Forty-eight of these go into every glass loader, 2880 a year, so keep it to one simple part.

A suction bar made of 50 x 50 x 3 mm hollow section hangs between pairs of swinging levers. A 20 mm steel pin runs through both levers and the bar. The levers' inner faces are 43 mm from the bar's middle on each side. The bar has 25 mm reamed holes in both side walls. You design the bearing between pin and bar, one in each wall. It must also keep the bar centred between the levers, with about half a millimetre free on each side, since the levers hang from a welded frame.

The load is about 420 N on each, with a swing of 60 degrees at every sheet. Nobody will oil it often, and glass dust is about.

Between the bar's side and the lever there are 43 - 25 = 18 mm. A thin-flanged bush would need a separate spacer there, so I make the flange itself 17.5 mm thick. It fills the gap and leaves the 0.5 mm asked for.

The body is 10 mm long and 25.06 mm in diameter, a press fit in the 25 mm hole. The bar's wall grips only 3 mm of it, but the flange, 35 mm across, rests squarely on the bar.

The bore is 20.1 mm and runs through flange and body, so the pin bears on 27.5 mm. The pressure is 420 / (20 x 27.5) = 0.8 MPa, low enough for phosphor bronze with little grease.

It is turned from bar in one chucking, with 0.5 mm chamfers on the end faces that help the pressing-in.

The part in FreeCAD (millimetres):

```python
"""Bar bush."""

import FreeCAD as App
import Part
from FreeCAD import Vector

ARM_WIDTH = 80
PIN_D = 20
BUSH_D = 25
BUSH_FLANGE = 2
ARM_PLAY, BAR_PLAY = 1, 0.5  # on each side of a welded arm, and of a cup bar
BUSH_PRESS = 0.06
CHEEK_Y = ARM_WIDTH / 2 + BUSH_FLANGE + ARM_PLAY
BAR_TUBE = (50, 50, 3)


def flanged_bush(bore, d, length, flange, lead_in=0.5):
    """The flange stands on z = 0, and the body reaches down into its seat."""
    profile = [
        (bore / 2 + lead_in, -length),
        (d / 2 - lead_in, -length),
        (d / 2, -length + lead_in),
        (d / 2, 0),
        (d / 2 + 5, 0),
        (d / 2 + 5, flange - lead_in),
        (d / 2 + 5 - lead_in, flange),
        (bore / 2 + lead_in, flange),
        (bore / 2, flange - lead_in),
        (bore / 2, -length + lead_in),
    ]
    points = [Vector(r, 0, z) for r, z in profile]
    face = Part.Face(Part.makePolygon(points + points[:1]))
    return face.revolve(Vector(0, 0, 0), Vector(0, 0, 1), 360)


def make_bar_bush():
    return flanged_bush(PIN_D + 0.1, BUSH_D + BUSH_PRESS, 10, CHEEK_Y - BAR_PLAY - BAR_TUBE[0] / 2)


result = make_bar_bush()
Part.show(result)
```
